Job: turn the mains current of an 800 W power supply into one direction, ahead of its boost stage.

- Input up to 300 V AC and 5 A.
- Heat leaves through an earthed sink whose flat face stands upright and begins 7 mm above the board. Below that, the sink is set back by 2 mm. An M3 screw enters the face 19 mm above the board.
- Board holes: four of 1.5 mm in a row, 5.08 mm apart, centred under that screw and 2 mm in front of the sink's face.
- Room: 12 mm to either side of the screw, 9 mm in front of the sink, 34 mm high.
- The back must be insulated from the circuit.
- Air around it reaches about 50 °C.
- 40,000 are needed yearly.

This is a catalogue part, and the four-lead row with a screw hole points to the flat GBU package. Peak voltage is 300 x 1.414 = 424 V, so an 800 V type leaves margin for surges. An 8 A rating covers the 5 A input, with about 7 W of loss.

The moulded body is 22 mm wide, 3.5 mm thick and 18.5 mm high. It fits within the 12 mm on each side. Its hole lies 4 mm below the top, so with the screw at 19 mm the body stands from 4.5 to 23 mm above the board. Its flat plastic back lies on the sink and needs no separate insulator. The lowest 2.5 mm of the back hangs below the sink's face, in front of the set-back. The live leads, 1.4 mm in front of the face's plane, so stay 3.4 mm from earthed metal through air and 3.9 mm along the body, where 300 V mains asks for about 3 mm.

Four 1.2 mm leads drop from short shoulders under the body. They reach 3 mm below the board's upper face for soldering.

The part in CadQuery (millimetres):

```python
"""Bridge rectifier."""

import cadquery as cq

M3_CLEAR = 3.2
LEAD = 3
DEVICE_HOLE = 19

width, thick, height, hole = 22, 3.5, 18.5, 4  # width, thickness, height, hole below the top
d, pins = 1.2, [(7.62 - 5.08 * i, 2) for i in range(4)]  # diameter, and places from pin 1 on
top = DEVICE_HOLE + hole

body = (
    cq.Workplane("XZ")
    .center(0, top - height / 2)
    .rect(width, height)
    .extrude(-thick)
    .cut(cq.Workplane("XZ", origin=(0, 0, DEVICE_HOLE)).circle(M3_CLEAR / 2).extrude(-thick))
)

leads = (
    cq.Workplane("XY", origin=(0, 0, -LEAD))
    .pushPoints(pins)
    .circle(d / 2)
    .extrude(LEAD + top - height)
)

shoulders = (
    cq.Workplane("XY", origin=(0, 0, top - height - d / 2))
    .pushPoints([(x, (thick / 2 + y + d) / 2) for x, y in pins])
    .rect(2 * d, pins[0][1] + d - thick / 2)
    .extrude(d / 2)
)

result = body.union(leads).union(shoulders)
```
